The upper of two fibre trays needs a lid, 4,000 a year in UL 94 V-0 plastic, that swings well past upright and stays shut until a finger draws the tray's latch back. Measured from the middle of the 180 x 100 mm tray and from its rim, the hinge axis lies 53.2 mm to the rear and 3.5 up, where two steel pins of 2.5 mm stand 4 mm inward from cheeks 162 mm apart. The latch is a sprung leaf 28 mm wide at the front, leaning outward; its window is 13 mm wide with its upper edge 2.2 mm up, where the leaf's inner face is 49.7 mm from the middle.

A flat plate is enough to keep fibres in, so the lid is 2 mm of V-0 ABS over the tray's full 180 x 100 mm, injection moulded and parted at its underside.

Two lugs, each 4 mm wide, rise at the rear to the hinge axis. Their outer faces are 161.4 mm apart, which leaves 0.3 mm to each cheek, and their eyes are 2.7 mm so that they turn freely on the pins. The eyes are closed, so a side core at each end forms them.

At the front the edge is cut back over 31 mm to clear the leaf. From this notch a nose 10 mm wide reaches 0.8 mm into the window, with 0.2 mm of play under its upper edge. The nose is square, not ramped: lifting the lid can't cam the leaf open, and only a finger on the latch frees it.

The model, in CadQuery:

```python
"""Tray lid. Its nose is square, so it stays shut until a finger draws the latch back."""

from math import acos, atan2, cos, hypot, radians, sin, tan
import cadquery as cq

WALL = 2
TRAY_L, TRAY_W, TRAY_H, TRAY_R = 180, 100, 12, 4
WALL_Y = TRAY_W / 2 - 1.6
HINGE_X, HINGE_Y, HINGE_Z = 81, -TRAY_W / 2 - 3.2, 3.5     # inner face of a cheek, and the axis over the underside of what swings
KNUCKLE_R, KNUCKLE_W, HINGE_PLAY = 3, 4, 0.3
EYE_D = 2.7
LUG_X = HINGE_X - HINGE_PLAY
LATCH_W, LATCH_T, LATCH_LEAN, LATCH_ROOM, LATCH_PLAY = 28, 1, 8, 1.5, 0.2
NOSE_W, BARB = 10, 0.8
LATCH_Y = TRAY_W / 2 - WALL             # its inner face, at the root


def latch_y(z):
    """The inner face of the latch at a height z over the tray's underside, 12 below the lid's. It leans outward to pass the lid."""
    return LATCH_Y + (z - WALL) * tan(radians(LATCH_LEAN))


edge, rear, catch = LATCH_Y + LATCH_T, HINGE_Y - KNUCKLE_R, latch_y(TRAY_H + WALL + LATCH_PLAY)

plate = (
    cq.Workplane("XY")
    .box(TRAY_L, TRAY_W, WALL, centered=(True, True, False))
    .edges("|Z")
    .fillet(TRAY_R)
)
notch = (
    cq.Workplane("XY", origin=(0, edge, 0))
    .box(LATCH_W + 2 * LATCH_ROOM, TRAY_R, WALL, centered=(True, False, False))
)
nose = (
    cq.Workplane("XY", origin=(0, edge, 0))
    .box(NOSE_W, catch + BARB - edge, WALL, centered=(True, False, False))
)

# The lug's back runs from the plate's top up to a tangent on the knuckle
foot = WALL / 2 - WALL_Y
dy, dz = foot - HINGE_Y, WALL - HINGE_Z
touch = atan2(dz, dy) + acos(KNUCKLE_R / hypot(dy, dz))
lug = (
    cq.Workplane("YZ", origin=(LUG_X - KNUCKLE_W, 0, 0))
    .moveTo(rear, 0)
    .lineTo(foot, 0)
    .lineTo(foot, WALL)
    .lineTo(HINGE_Y + KNUCKLE_R * cos(touch), HINGE_Z + KNUCKLE_R * sin(touch))
    .threePointArc((HINGE_Y, HINGE_Z + KNUCKLE_R), (rear, HINGE_Z))
    .close()
    .moveTo(HINGE_Y, HINGE_Z)
    .circle(EYE_D / 2)
    .extrude(KNUCKLE_W)
)

result = plate.cut(notch).union(nose).union(lug).union(lug.mirror("YZ"))
```
